Two of the rotors on a 215 g beginner's quadcopter turn counter-clockwise seen from above, and each carries two of these blades, 400,000 a year. Each rotor lifts 0.53 N in hover at about 4,550 rpm and reaches 6,100 on a full cell, and the blades will hit walls and furniture. A blade turns freely on a vertical 3 mm post, 10 mm from the rotor axis, between flat plates 2.8 mm apart, and must swing at least 100° either way past a 7.2 mm column on the rotor axis; guard rods curve up outside it, 84 mm from that axis at the height of the gap's middle and 80 mm at 4 mm below it, and the motor pod's top lies 6.5 mm below the middle of the gap.

Long blades save power, so the tip goes 66 mm from the hinge, 76 mm from the rotor axis, and leaves about 5 mm to the guard. I mould it in PP, which bends in a crash where a stiffer plastic would snap.

At hover the air comes down at about 3.5 m/s. Thirty millimetres from the rotor axis the blade moves at 14 m/s, so the flow arrives at 14°; at the tip, 36 m/s makes that 5.5°. The blade is therefore twisted from 23° down to about 14°, which leaves 8 to 11° of incidence between these two places. The chord falls from about 19.5 mm to 8 mm, and the thickness from 1.7 to 1.1 mm, to keep mass away from the tip.

The eye is 2.6 mm thick with a 3.24 mm bore, so it swings freely in the gap. At 6,100 rpm a blade of about 1.2 g pulls with some 19 N, which spreads over 12 mm² beside the bore, under 2 MPa. The narrow neck behind the eye lets the blade fold past the column.

The model, in CadQuery:

```python
"""Blade B. For a rotor that turns counter-clockwise. The origin is the middle of its eye; the leading edge is on +y."""

import cadquery as cq
from math import cos, radians, sin

BLADE_L = 66
ROOT_T = 2.6
ROOT_R = 3.9
HUB_POST = 3
BLADE = [(4, 8.8, -10.9, 0, ROOT_T, ROOT_T), (8, 8.8, -10.9, 3, 2.0, 1.7), (12, 8.8, -10.9, 11, 1.9, 0.9), (16, 8.8, -10.8, 19, 1.8, 0.65), (20, 8.8, -10.3, 23, 1.7, 0.6),
         (32, 8.8, -8.8, 21, 1.5, 0.6), (44, 8.0, -7.3, 18, 1.35, 0.6), (56, 6.4, -5.8, 15.5, 1.2, 0.6), (68, 4.6, -4.3, 13.5, 1.1, 0.6)]
BLADE_PLAN = [(0, -3, 0), (5.4, -3.4, 1), (7.6, -9.6, 3), (15, -10.3, 25), (BLADE_L, -3.9, 1.2),
              (BLADE_L, 4.1, 1.2), (38, 8.3, 150), (13.5, 8.3, 14), (4.6, 3.2, 2), (0, 3, 0)]


def rounded(corners, height):
    """A prism, centred on XY, with corners (u, v, radius)."""
    body = cq.Workplane("XY").polyline([(x, y) for x, y, r in corners]).close().extrude(height / 2, both=True)
    for x, y, r in corners:
        if r:
            body = body.edges(cq.selectors.NearestToPointSelector((x, y, 0))).fillet(r)
    return body


def blade_plane(s, angle):
    return cq.Plane(origin=(s, 0, 0), xDir=(0, cos(radians(angle)), sin(radians(angle))), normal=(1, 0, 0))


def blade_sections(count=17):
    """The blade's rows at even steps, so that its skin doesn't bulge."""
    rows = []
    for k in range(count):
        s = BLADE[0][0] + (BLADE[-1][0] - BLADE[0][0]) * k / (count - 1)
        a, b = next(pair for pair in zip(BLADE, BLADE[1:]) if s <= pair[1][0] + 1e-6)
        rows.append([u + (v - u) * (s - a[0]) / (b[0] - a[0]) for u, v in zip(a, b)])
    return rows


sections = []
for s, lead, trail, angle, thick, edge in blade_sections():
    front, back = (v / cos(radians(angle)) for v in (lead, trail))
    sections.append(
        cq.Workplane(blade_plane(s, angle))
        .moveTo(back, edge / 2)
        .lineTo(back, -edge / 2)
        .lineTo(front, -edge / 2)
        .lineTo(front, edge / 2)
        .bezier([(front, edge / 2), (0.85 * front + 0.15 * back, edge / 2 + 1.7 * (thick - edge)),
                 (0.4 * front + 0.6 * back, edge / 2 + 0.9 * (thick - edge)), (back, edge / 2)])
        .wire()
        .val()
    )

root = cq.Workplane("XY", origin=(-1, BLADE[0][2], -ROOT_T / 2)).box(
    BLADE[0][0] + 1, BLADE[0][1] - BLADE[0][2], ROOT_T, centered=False)

blade = (
    cq.Workplane(obj=cq.Solid.makeLoft(sections))
    .union(root)
    .intersect(rounded(BLADE_PLAN, 20))
    .union(cq.Workplane("XY").cylinder(ROOT_T, ROOT_R))
    .cut(cq.Workplane("XY").cylinder(ROOT_T, HUB_POST / 2 + 0.12))
)

result = blade
```
